On a self-propelled pallet wrapper the low side plate has to be tied to the wheel wall inboard of it, 155 mm ahead of the rear axle; both are welded mild steel. Measured from the machine's centreline and the floor, the wall's outer face is at 272 mm, its top edge at 247 and the top of a window in it at 220, the side plate's inner face is at 340.2 and its top edge at 255, and a tyre 300 mm across turns on the axle 150 up. The tie passes a 1 kN shove from a pallet truck into the wall, and also guides a hinged plastic hood, which may come down 10 mm too far inboard, onto the plate's edge, where the hood's inner face belongs 342 from the centreline; 1,000 are needed a year.

Two jobs, one flat piece: a strut between the plates, with a horn on top for the hood. I cut it by laser from 4.76 mm S235, which welds to both neighbours and is coated with them.

The strut fills the 68.2 mm between the faces and is 30 mm high, its top level with the wall's. The shove puts 1,000 / (30 × 4.76) = 7 MPa on it, so the plate is chosen for easy welding, not for strength. At the wall its lowest 3 mm stand over the window, so there only the upper 27 mm are welded, and they bear 1,000 / (27 × 4.76) = 7.8 MPa. Its lower edge, 217 above the floor, stays about 18 mm ahead of the tyre.

The horn rises to 287, which is 32 above the side plate. Its outer flank slopes inward by 12 mm over 26, so a rim that is 10 mm off lands on the slope and slides outward. Once the hood is down, the horn stands 1.7 mm inside it at the rim and doesn't bind. The horn's corners are rounded so that they don't scratch the plastic.

CAD program (build123d, mm):

```python
"""Side brace. Ties the side plate to the wheel wall; its horn guides the hood's rim down onto the plate's edge."""

from build123d import *

T5 = 4.76
BODY_HALF = 345
DECK_Z = 255
WALL_TOP = 247
WALL_Y = 272  # outer face of the wheel walls


def outline(corners, mode=Mode.ADD):
    """A polygon in the open sketch; a corner (u, v, r) is rounded."""
    face = Face(Wire.make_polygon([c[:2] for c in corners]))
    if face.normal_at().Z < 0:
        face = Face(Wire.make_polygon([c[:2] for c in corners[::-1]]))
    for u, v, radius in (c for c in corners if len(c) == 3):
        face = face.fillet_2d(radius, [face.vertices().sort_by_distance((u, v, 0))[0]])
    return add(face, mode=mode)


out = BODY_HALF - T5
with BuildPart() as part:
    with BuildSketch(Plane.YZ):
        outline([(WALL_Y, WALL_TOP - 30), (out, WALL_TOP - 30), (out, DECK_Z + 6, 20), (out - 12, DECK_Z + 32, 5), (out - 24, DECK_Z + 32, 5), (out - 34, WALL_TOP, 8), (WALL_Y, WALL_TOP)])
    extrude(amount=T5 / 2, both=True)

result = part.part
```
